Hardest-worked pinion of our waterproof servo: it drives the output gear. At stall it carries 113 mN m, either way, and users stall it often.

It turns on a fixed 1.2 mm hardened pin. Take the top of its brass wheel as zero. That wheel is 1.5 mm thick, bored 2.2 mm, and must be held without slip. The gear below it on the pin is steel, ends at −1.6 mm and serves as the thrust face. The output gear has 30 teeth, module 0.3, 20 degrees, shift −0.35, at 6.0 mm centres, and lies between 0.3 and 2.5 mm. The reduction is 3. The cover's ceiling is at 3.7 mm, and nothing else keeps this gear down. 50,000 a year. We hob down to module 0.3.

Ten teeth give the reduction of 3. The force on them is 113 mN m / 1.5 mm = 75 N. Over the 2.2 mm of shared face, with a form factor near 0.35, that makes about 325 MPa at the roots. Hardened 42CrMo4 has plenty in hand, and the wall between root and bore is 0.62 mm.

The module is within reach of our hobs, so it is turned from 4.2 mm bar, reamed and hobbed, then hardened and ground. The spigot, 2.23 mm across, is smaller than the 2.46 mm root circle, so the hob runs out over it freely.

It presses into the wheel with 0.03 mm of grip and stands 0.05 mm below it, so that steel runs on steel. The bore has 0.02 mm of play on the pin.

The teeth are 3.6 mm long, more than the mesh needs. Their upper end stops 0.1 mm under the ceiling, which keeps the gear in place.

CAD program (FreeCAD, mm):

```python
"""Pinion 4."""

import math

import FreeCAD as App
import Part
from FreeCAD import Vector


class Gear:
    def __init__(self, module, teeth, shift, z0, z1):
        self.module = module
        self.teeth = teeth
        self.shift = shift
        self.z0 = z0
        self.z1 = z1


SHIFT = 0.35
WHEEL_4 = Gear(0.25, 37, -SHIFT, 17.2, 18.7)
PINION_4 = Gear(0.3, 10, SHIFT, WHEEL_4.z1, 22.3)
PRESSURE_ANGLE = 20
BACKLASH = 0.01
END_PLAY = 0.05
HARD_PLAY = 0.02                    # on the diameter, between the reamed bore and the pin
SPIGOT_D, PRESS = 2.2, 0.03         # the wheels' reamed bore, and what the pinions' spigots are larger
SPIGOT_CHAMFER = 0.1


def tip_r(gear):
    return gear.module * (gear.teeth / 2 + gear.shift + 1)


def root_r(gear):
    return gear.module * (gear.teeth / 2 + gear.shift - 1.25)


CENTRE_PIN_D = 1.2


def polar(r, degrees):
    return Vector(r * math.cos(math.radians(degrees)), r * math.sin(math.radians(degrees)), 0)


def teeth(gear):
    """Involute teeth, the first one on +X."""
    angle, pitch = math.radians(PRESSURE_ANGLE), 360 / gear.teeth
    base, root, tip = gear.module * gear.teeth / 2 * math.cos(angle), root_r(gear), tip_r(gear)
    at_pitch = (math.pi / 2 + 2 * gear.shift * math.tan(angle) - BACKLASH / gear.module) / gear.teeth

    def half(r):
        roll = math.acos(min(base / r, 1))
        return math.degrees(at_pitch + math.tan(angle) - angle - math.tan(roll) + roll)

    foot = max(base, root)
    flank = (foot, (foot + tip) / 2, tip)
    plan = []
    for at in (k * pitch for k in range(gear.teeth)):
        if foot > root:
            plan.append(Part.LineSegment(polar(root, at - half(foot)), polar(foot, at - half(foot))))
        plan.append(Part.Arc(*[polar(r, at - half(r)) for r in flank]))
        plan.append(Part.Arc(polar(tip, at - half(tip)), polar(tip, at), polar(tip, at + half(tip))))
        plan.append(Part.Arc(*[polar(r, at + half(r)) for r in reversed(flank)]))
        if foot > root:
            plan.append(Part.LineSegment(polar(foot, at + half(foot)), polar(root, at + half(foot))))
        plan.append(Part.Arc(polar(root, at + half(foot)), polar(root, at + pitch / 2), polar(root, at + pitch - half(foot))))
    return Part.Face(Part.Wire([curve.toShape() for curve in plan]))


def spigot_length(wheel):
    """The spigot stands a little below its wheel, as the gear's thrust face."""
    return wheel.z1 - wheel.z0 + END_PLAY


gear = PINION_4
wheel = WHEEL_4
bore = CENTRE_PIN_D + HARD_PLAY
seat = SPIGOT_D + PRESS
length = spigot_length(wheel)
width = gear.z1 - gear.z0

spigot = Part.makeCylinder(seat / 2, length, Vector(0, 0, -length))
end = [e for e in spigot.Edges if e.CenterOfMass.z < -length + 0.01]
spigot = spigot.makeChamfer(SPIGOT_CHAMFER, end)

pinion = spigot.fuse(teeth(gear).extrude(Vector(0, 0, width)))
pinion = pinion.cut(Part.makeCylinder(bore / 2, length + width + 2, Vector(0, 0, -length - 1)))

result = pinion.removeSplitter()
Part.show(result)
```
